The user takes a dirty-water box out of a floor robot and rinses it through a large hole. A closure is wanted that opens without tools.

Datum: hole centre, z = 0 on the box's outer face, z outward.
- Hole: 30 mm in diameter in an ABS wall 2 mm thick.
- The flat face round the hole ends 20 mm away on one side and 19 mm below. Toward the middle of the box it is free for 30 mm.
- With the box in the robot, fixed ribs stand at z = 3.
- In use the box is under slight vacuum and holds dirty water above the hole. When it is carried, the vacuum is gone and it still must not leak.
- Opened perhaps daily, often with wet fingers.
- 300,000 a year.

A soft plug suits this hole: it seals on a plain moulded edge and needs no thread or latch. Silicone stays flexible, washes clean and stretches enough to be stripped from its mould and pulled from the hole every day.

The plug is 30.4 mm in diameter where it passes the wall, so it is squeezed all round. Behind the wall a bead grows to 31.2 mm and keeps the plug in when there is no vacuum. The tip tapers to 28.8 mm to find the hole. A flange 35 mm across lies on the outer face, and the box's vacuum pulls it tighter.

The flange is 2 mm thick, which leaves 1 mm to the ribs. On the free side it runs out into an ear, 27 mm from the centre, for wet fingers to peel. The middle is hollowed 5 mm deep from outside, so the rim can fold inward as the bead comes through. The bead's grip and its life are to be tested.

CAD program (OpenSCAD, mm):

```openscad
// Rinse bung. It is peeled out by its ear to rinse the box; the box's vacuum draws it tight.

$fn = 96;

THIN = 2; // the flange, and the box's wall
BUNG_D = 30;

r = BUNG_D / 2;
eps = 0.01;

module disc(d, x = 0, y = 0) {
    translate([x, y]) circle(d = d);
}

// The disc, full size at `start`, narrowing by the draft down to `end` and open at the top.
module pocket(d, start, end, draft) {
    translate([0, 0, end])
        cylinder(
            h = start - end + eps,
            r1 = d / 2 - (start - end) * tan(draft),
            r2 = d / 2 + eps * tan(draft)
        );
}

// The outline (r, z) revolved about z.
module turned(points) {
    rotate_extrude() polygon(points);
}

difference() {
    union() {
        linear_extrude(THIN)
            hull() {
                disc(2 * (r + 2.5));
                disc(10, r + 7);
            }
        turned([
            [0, eps],
            [r + 0.2, eps],
            [r + 0.2, -THIN],
            [r + 0.6, -THIN - 0.6],
            [r - 0.6, -5],
            [0, -5]
        ]);
    }
    pocket(BUNG_D - 4, THIN, -3, 3);
}
```
